The connector box at the back of our palletizing robot is closed by a steel plate that carries the sockets. Please design the seal between the two. It keeps out dust and splashes and may meet grease; there is no pressure inside.

Measure x from the box's centreline and y from the floor. The box's milled rim runs from x = -250 to 250 and y = 12 to 243. Its upper corners are cut off from (±250, 233) to (±216, 243). The opening inside has its edges at x = ±228, y = 34 and y = 221, with corners cut from (±228, 211) to (±194, 221). Corner radii are 14 mm at the bottom and 20 mm at both ends of each cut.

The plate is 5 mm thick, ends 1 mm inside the rim's outer edge and may bow 0.2 mm. Ten M6 screws hold it: at x = ±67 and ±200 on y = 23 and y = 232, and at (±239, 127.5). Fitters take the plate off for repairs. We need 150 a year.

The joint is flat and static, so a flat ring of sheet rubber is enough. NBR stands up to grease. At 150 a year a laser cuts the outline, the opening and the holes in one pass, with no die to make.

The ring follows the plate's edge outside and the box's opening inside. That leaves a band at least 21 mm wide, with nothing hanging into the box. The screws pass through the band in 6.6 mm holes, with 6.7 mm of rubber outside each hole and at least 7.7 mm inside, so the seal is unbroken on both sides of every screw. Screws put through the plate first also carry the ring while the plate goes on.

The sheet is 2 mm thick. Tightened to about 1.6 mm, it gives 0.4 mm of squeeze, twice the plate's possible bow. It is one piece, so no corner has a joint that could leak.

CAD program (CadQuery, mm):

```python
"""Box gasket."""

import cadquery as cq

CLEARANCE = {3: 3.4, 4: 4.5, 5: 5.5, 6: 6.6, 8: 9, 10: 11, 12: 13.5, 16: 17.5, 20: 22}
BOX_HALF = 250
BOX_BOTTOM = 12
BOX_TOP = 243
BOX_RIM = 22
BOX_MIDDLE = (BOX_BOTTOM + BOX_TOP) / 2
LID_SCREWS = [(x, y) for x in (-200, -67, 67, 200) for y in (BOX_BOTTOM + 11, BOX_TOP - 11)] + [(i * (BOX_HALF - 11), BOX_MIDDLE) for i in (1, -1)]
GASKET = 2


def box_outline(inset=0):
    half, top, bottom = BOX_HALF - inset, BOX_TOP - inset, BOX_BOTTOM + inset
    return (
        cq.Workplane("XY")
        .polyline([(-half, bottom), (half, bottom), (half, top - 10), (half - 34, top), (34 - half, top), (-half, top - 10)])
        .close()
        .extrude(GASKET)
        .edges("|Z and <Y")
        .fillet(14)
        .edges("|Z")
        .filter(lambda edge: edge.Center().y > BOX_MIDDLE)
        .fillet(20)
    )


screws = cq.Workplane("XY").pushPoints(LID_SCREWS).circle(CLEARANCE[6] / 2).extrude(GASKET)
gasket = box_outline(1).cut(box_outline(BOX_RIM)).cut(screws)

result = gasket
```
